- Stiffens a robot's deck wall and carries its cover and two scanners. Datum: robot's centre; ring's top face z 0.
- Deck wall: a sheet-steel band round the ring, 746 x 519 mm inside, 58 mm corners.
- Cover on top: M3 screws at (±315, ±250), (±362, ±208), (0, ±250), (±362, 0).
- Posts below: M4 threads at (±185, ±250).
- Scanner brackets below, 0.75 kg each with scanner: M3 screws at (269.3, 245), (279.2, 245), (364, 150.3), (364, 160.2), and half a turn round.
- A push button's nut, 21 mm over its corners, hangs at (218, -238).
- The battery goes in from above, and reaches x -348.
- Two electronics trays go in from above too, and reach y ±238 between x -250 and -126.
- Jolts of 5 g.
- 200 a year.

The ring has to reach every screw and still leave the way of the battery and the trays open. The wall's inside is at x -373 and the battery reaches -348, so 25 mm is free there. At the sides the wall's inside is at y ±259.5 and the trays reach ±238, so at most 21.5 mm is free. I make the ring 20 mm wide, which leaves about 5 mm beside the battery and 1.3 mm beside the trays, and keeps all the screws within the band.

It is laser cut from 4 mm mild steel, 0.2 mm smaller than the wall all round, and welded in. At 5 g a bracket pulls with only 37 N, so the thickness is there for the threads: 4 mm gives an M3 screw eight turns.

Twelve M3 threads take the cover and eight the brackets. They are tapped in a jig after welding, so heat can't shift them. The four post holes are countersunk, because the cover lies flat on top. A 24 mm cut at the button clears its nut.

The part in build123d (millimetres):

```python
"""Deck ring. Its underside is at z = 0 here, so the top face, the brief's z 0, is at z = 4."""

import math
from build123d import *

def polar(r, angle):
    return r * math.cos(math.radians(angle)), r * math.sin(math.radians(angle))


def quad(x, y):
    return [(-x, -y), (-x, y), (x, -y), (x, y)]


def both_sides(half):
    """A closed outline from its half at +y."""
    return half + [(x, -y, *r) for x, y, *r in reversed(half)]


CLEAR = {3: 3.4, 4: 4.5, 5: 5.5, 6: 6.6, 8: 9.0}
SINK = {3: 6.9, 4: 9.2, 5: 11.4, 6: 13.6, 8: 18.2}
WELD_GAP = 0.2
SHEET = 2
PLATE_L = 750
PLATE_W = 523
PLATE_R = 60
SHELL_L = 780
SHELL_W = 544
SHELL_R = 70
CORNER_X, CORNER_Y = SHELL_L / 2 - SHELL_R, SHELL_W / 2 - SHELL_R
RING_T = 4
RING_W = 20
COVER_HOLES = quad(315, 250) + quad(362, 208) + [(0, -250), (0, 250), (-362, 0), (362, 0)]
POSTS = quad(185, 250)
BUTTON_D = 12
BUTTON_AT = (218, -238)
SCANNER_AT = (311, 192)
SCANNER_TURN = 45
SHELF_HOLES = both_sides([(15, 60), (8, 67)])


def turned_to(x, y, angle, points):
    c, s = polar(1, angle)
    return [(x + u * c - v * s, y + u * s + v * c) for u, v in points]


DOWN = (Align.CENTER, Align.CENTER, Align.MAX)


def band(radius, thickness, x=CORNER_X, y=CORNER_Y):
    """A closed band round the four corner centres; radius is the outer one."""
    with BuildSketch() as sketch:
        RectangleRounded(2 * (x + radius), 2 * (y + radius), radius)
        inner = radius - thickness
        RectangleRounded(2 * (x + inner), 2 * (y + inner), inner, mode=Mode.SUBTRACT)
    return sketch.sketch


def deck_band(inset, thickness):
    return band(PLATE_R - inset, thickness, PLATE_L / 2 - PLATE_R, PLATE_W / 2 - PLATE_R)


def drilled(d, depth):
    Cylinder(d / 2, depth, align=DOWN, mode=Mode.SUBTRACT)


def countersunk(size, depth):
    Cone(CLEAR[size] / 2, SINK[size] / 2, (SINK[size] - CLEAR[size]) / 2, align=DOWN, mode=Mode.SUBTRACT)
    drilled(CLEAR[size], depth)


def on_top(points, z):
    return [Pos(x, y, z) for x, y in points]


SHELF_TAPS = turned_to(*SCANNER_AT, SCANNER_TURN, SHELF_HOLES)
RING_TAPS = COVER_HOLES + SHELF_TAPS + turned_to(0, 0, 180, SHELF_TAPS)

with BuildPart() as ring:
    extrude(deck_band(SHEET + WELD_GAP, RING_W), RING_T)
    with Locations(on_top(RING_TAPS, RING_T)):
        drilled(3, RING_T)
    with Locations(on_top(POSTS, RING_T)):
        countersunk(4, RING_T)
    with Locations((*BUTTON_AT, RING_T)):
        drilled(2 * BUTTON_D, RING_T)

result = ring.part
```
